Two rails, one each side of the wheel, pull the tool carrier of a hand-pushed cultivator along behind its axle. Dimensions are from the rear bolt's axis and the wheel's middle plane.

- Rear: M6 bolt. The rail's inner face bears on the side of a round tube, 18 mm from the middle plane.
- Front: M8 axle bolt, 445 mm ahead. The inner face bears on the end of a 12.7 mm sleeve, 43 mm from the middle plane, and also stops the turning hub sideways.
- A flat bracket lies on the outer face at the axle and bears up to 23 mm behind the bolt.
- The wheel is 610 mm in diameter with a rim 25 mm wide; keep at least 10 mm from it.
- Load: up to 380 N along the line between the bolts.
- Outdoor use, in mud.

Yearly need: 20,000, preferably one design for both sides.

The two bearing faces are 25 mm apart sideways, so the rail needs an offset and a flat at each end. I make it from 18 x 1.5 mm S355 tube, bent, pressed flat at the ends, punched, rounded and powder coated. The pressed ends are 3 mm thick and need no welded lugs.

Two bends of about 20°, at 54 mm radius, lie 73 and 140 mm ahead of the rear bolt. The tube has moved almost fully outward where it reaches the rim, and clears it by about 21 mm.

The tube's centre strays at most 17 mm from the line between the bolts. At 380 N that is 6.5 N m, or 22 MPa on a section modulus of 296 mm³.

The front flat runs 31 mm behind the axle hole, beyond the bracket's 23 mm. The rear hole is 6.4 mm, close on the bolt; the front one is 8.5 mm. Turned over, the rail fits the other side.

The part in FreeCAD (millimetres):

```python
"""Frame rail."""

from math import pi, sin, tan
import FreeCAD as App
import Part
from FreeCAD import Vector

SLEEVE_L = 86
M8_HOLE = 8.5
PIVOT_HOLE = 6.4
TUBE_D, TUBE_BEND = 18, 54
TUBE_WALL = 1.5
FLAT_T, FLAT_W = 2 * TUBE_WALL, pi * (TUBE_D - TUBE_WALL) / 2 + TUBE_WALL
FLAT_EDGE, SWELL = 0.15, 1.2 * TUBE_D  # from a flat to the full round
END_R = 22  # the tips of the flats are cropped round
RAIL_L = 445
RAIL_NOSE, RAIL_TAIL, RAIL_FLATS = 13, 10, (50, 44)
RAIL_KNEES = (73, 140)  # ahead of the rear bolt
RAIL_FRONT_Y, RAIL_REAR_Y = (SLEEVE_L + FLAT_T) / 2, TUBE_D + FLAT_T / 2


def pressed_end(length):
    """A tube's end pressed flat, along z from its tip and thin along x."""
    lofts = []
    for d, at, thick, wide in ((TUBE_D, length, FLAT_T, FLAT_W), (TUBE_D - FLAT_T, length + 1.2, 0.5, FLAT_W - FLAT_T - 0.3)):
        x, y = thick / 2, wide / 2
        a, b = x - FLAT_EDGE, y - FLAT_EDGE
        outline = [(x, -b), (x, b), (a, y), (-a, y), (-x, b), (-x, -b), (-a, -y), (a, -y)]
        shut = Part.makePolygon([Vector(px, py, at) for px, py in outline], True)
        full = Part.Wire([
            Part.makeCircle(d / 2, Vector(0, 0, length + SWELL), Vector(0, 0, 1), quarter + start, quarter + stop)
            for quarter in range(0, 360, 90) for start, stop in ((-3, 3), (3, 87))])  # an arc for each side and each corner
        lofts.append(Part.makeLoft([shut, full], True, True))
    outer, inner = lofts
    end = outer.cut(inner)
    lowest = min(end.Faces, key=lambda face: face.CenterOfMass.z)
    end = end.fuse(lowest.extrude(Vector(0, 0, -length)))
    crop = Part.makeBox(2 * FLAT_T, 2 * END_R, END_R, Vector(-FLAT_T, -END_R, -END_R / 2))
    crop = crop.cut(Part.makeCylinder(END_R, 4 * FLAT_T, Vector(-2 * FLAT_T, 0, END_R), Vector(1, 0, 0)))
    return end.cut(crop)


def bent_path(points):
    """A wire through points, rounded to the tube's bend at each corner."""
    edges = []
    at = points[0]
    for before, corner, after in zip(points, points[1:], points[2:]):
        back = (before - corner).normalize()
        ahead = (after - corner).normalize()
        half = back.getAngle(ahead) / 2
        start = corner + back * (TUBE_BEND / tan(half))
        middle = corner + (back + ahead).normalize() * (TUBE_BEND / sin(half) - TUBE_BEND)
        stop = corner + ahead * (TUBE_BEND / tan(half))
        edges += [Part.makeLine(at, start), Part.Arc(start, middle, stop).toShape()]
        at = stop
    edges.append(Part.makeLine(at, points[-1]))
    return Part.Wire(edges)


def frame_tube(corners, flats, holes):
    """A tube bent through corners. flats: length and normal at each end; holes: place, direction and diameter."""
    tips = [(tip, (inner - tip).normalize())
            for tip, inner in ((corners[0], corners[1]), (corners[-1], corners[-2]))]
    first, last = (tip + along * (length + SWELL) for (tip, along), (length, _) in zip(tips, flats))
    path = bent_path([first, *corners[1:-1], last])
    outer, inner = (
        path.makePipeShell([Part.Wire([Part.makeCircle(radius, first, tips[0][1])])], True, False)
        for radius in (TUBE_D / 2, TUBE_D / 2 - TUBE_WALL))
    tube = outer.cut(inner)
    for (tip, along), (length, normal) in zip(tips, flats):
        end = pressed_end(length)
        end.Placement = App.Placement(tip, App.Rotation(normal, along.cross(normal), along, "ZXY"))
        tube = tube.fuse(end)
    for at, way, d in holes:
        tube = tube.cut(Part.makeCylinder(d / 2, 1.5 * TUBE_D, at - way * (0.75 * TUBE_D), way))
    return tube


def rail_layout():
    """Along x from the rear bolt, z outward from the wheel's middle plane."""
    normal = Vector(0, 0, 1)
    corners = [Vector(-RAIL_TAIL, 0, RAIL_REAR_Y), Vector(RAIL_KNEES[0], 0, RAIL_REAR_Y),
               Vector(RAIL_KNEES[1], 0, RAIL_FRONT_Y), Vector(RAIL_L + RAIL_NOSE, 0, RAIL_FRONT_Y)]
    holes = [(Vector(0, 0, RAIL_REAR_Y), normal, PIVOT_HOLE), (Vector(RAIL_L, 0, RAIL_FRONT_Y), normal, M8_HOLE)]
    return corners, [(flat, normal) for flat in RAIL_FLATS], holes


result = frame_tube(*rail_layout())
Part.show(result)
```
